Cover film peeled from component tape goes slack whenever the feeder's shutter draws back. A swinging lever takes up the slack by pressing a small roller down on the film. Please design that roller.

It turns on a 4.95 mm steel pin that stands square on the lever. Measured from the lever's face, the pin's head begins at 10.4 mm, and the film runs between 2.5 and 8.4 mm. The film must not wander off toward the head.

Film tension is up to 4 N, so at most 8 N presses on the roller. The lever carries it 12 mm to and fro, up to four times a second. No oil or grease may reach the film. Room temperature, dry air. Quantity: 3,000 a year.

With no lubricant allowed, the roller itself has to be the bearing. Acetal runs dry on steel, and the load is small: 8/(4.95 x 10) = 0.16 MPa. It is also light, which suits a piece thrown to and fro four times a second. At 3,000 a year a simple mould pays.

The roller is 10 mm long, which leaves 0.4 mm of end play under the pin's head. Its barrel takes up the first 9 mm and so reaches past the film's outer edge at 8.4. A flange 10 mm across and 1 thick then keeps the film from the head; on the other side the lever does this.

Barrel and bore are drafted so that the piece leaves the mould: the barrel goes from 8.0 mm at the flange to 7.8, and the bore from 5.15 to 5.35. The wall stays between 1.2 and 1.4 mm, even enough to cool without sinks. At its narrow end the bore has 0.2 mm of play on the pin.

The part in OpenSCAD (millimetres):

```openscad
// Lever roller.

$fn = 96;

IDLER_PIN_D = 5;
LEVER_ROLLER_L = 10;  // its barrel reaches past the film's outer edge

flange_t = 1;
flange_z = LEVER_ROLLER_L - flange_t;
flange_d = 10;
barrel_d = [7.8, 8];                              // bottom, top
bore_d = [IDLER_PIN_D + 0.35, IDLER_PIN_D + 0.15];  // bottom, top

module roller() {
    rotate_extrude()
        polygon([
            [bore_d[0] / 2, 0],
            [barrel_d[0] / 2, 0],
            [barrel_d[1] / 2, flange_z],
            [flange_d / 2, flange_z],
            [flange_d / 2, LEVER_ROLLER_L],
            [bore_d[1] / 2, LEVER_ROLLER_L],
            [bore_d[1] / 2, flange_z]
        ]);
}

roller();
```
